One side of a desktop robot's upper arm is wanted: it is turned by a servo at the shoulder and carries the next servo at the elbow. From the shoulder axis, with x toward the elbow, the shoulder's disc horn has four M3 threads on a 14 mm circle, two of them on x, and a centre screw with a 5.5 mm head that must stay reachable. M3 standoffs to the opposite side of the arm sit at x = 28 and 68 mm.

The elbow servo's shaft is at x = 120. Its case, 40.4 × 20 mm, passes through the plate with the lead's end outward, 10.1 mm beyond the shaft. Its ears take M3 screws on a 49.5 × 10 mm pattern. Either servo can stall at 1.08 N·m. Indoors, 400 a year.

Both servos have to line up with their axes, so hole positions matter more than strength. Laser-cut 3 mm acrylic gives them without tooling.

The plate is 30 mm wide, which leaves 4.5 mm on each side of the 21 mm servo window. It is rounded about the shoulder and runs to x = 142, so 5.8 mm of sheet stays beyond the outer ear holes. Horn and ear holes are 3.1 mm to locate their M3 screws; the window is 41.5 mm long so that the servo can be tilted in.

Two slots, 4.5 mm wide from x = 13 to 84, take out about 2 g. The section left between them and the edges sees 1,080 × 15 / 4,000 = 4 MPa at stall. With two screws on the 14 mm circle, each carries 1,080 / 14 = 77 N, or 9 MPa on the hole's wall.

The model, in CadQuery:

```python
"""Upper servo plate."""

import cadquery as cq

T = 3  # black acrylic sheet
M3_HOLE = 3.4
CLOSE_HOLE = 3.1  # locates an M3 screw: at the horn and the servo's ears
SERVO_L = 40.4
SERVO_AXIS = 10.1  # shaft from the lead's end
SERVO_MID = SERVO_AXIS - SERVO_L / 2
EAR_PITCH = (49.5, 10)
SERVO_WINDOW, WINDOW_R = (41.5, 21), 0.8  # leaves room to tilt the servo in
HORN_PCD = 14
CENTRE_HOLE = 6.2  # passes the horn's centre screw
LINK_W, SLOT_W, SLOT_PITCH = 30, 4.5, 20
UPPER_L = 120
UPPER_END = 142
UPPER_SLOT = (13, 84)
UPPER_POSTS = (28, 68)
CORNER_R = 3.5


def servo_cutout(hole):
    """Window and ear holes of a standard servo: shaft at the origin, lead toward +x."""
    return (
        cq.Workplane("XY")
        .center(SERVO_MID, 0)
        .rect(*SERVO_WINDOW)
        .extrude(T)
        .edges("|Z")
        .fillet(WINDOW_R)
        .rarray(*EAR_PITCH, 2, 2)
        .circle(hole / 2)
        .extrude(T)
    )


def horn_holes():
    """The disc horn's four screw holes and the way to its centre screw."""
    return (
        cq.Workplane("XY")
        .circle(CENTRE_HOLE / 2)
        .polarArray(HORN_PCD / 2, 0, 360, 4)
        .circle(CLOSE_HOLE / 2)
        .extrude(T)
    )


def link_blank(end, slot, posts):
    """The arm's side plate: round about its joint, with two long slots and holes for standoffs."""
    return (
        cq.Workplane("XY")
        .moveTo(0, -LINK_W / 2)
        .lineTo(end, -LINK_W / 2)
        .lineTo(end, LINK_W / 2)
        .lineTo(0, LINK_W / 2)
        .threePointArc((-LINK_W / 2, 0), (0, -LINK_W / 2))
        .close()
        .extrude(T)
        .edges("|Z and >X")
        .fillet(CORNER_R)
        .pushPoints([(sum(slot) / 2, side * SLOT_PITCH / 2) for side in (-1, 1)])
        .slot2D(slot[1] - slot[0], SLOT_W)
        .cutThruAll()
        .pushPoints([(x, 0) for x in posts])
        .circle(M3_HOLE / 2)
        .cutThruAll()
    )


plate = (
    link_blank(UPPER_END, UPPER_SLOT, UPPER_POSTS)
    .cut(horn_holes())
    .cut(servo_cutout(CLOSE_HOLE).translate((UPPER_L, 0, 0)))
)

result = plate
```
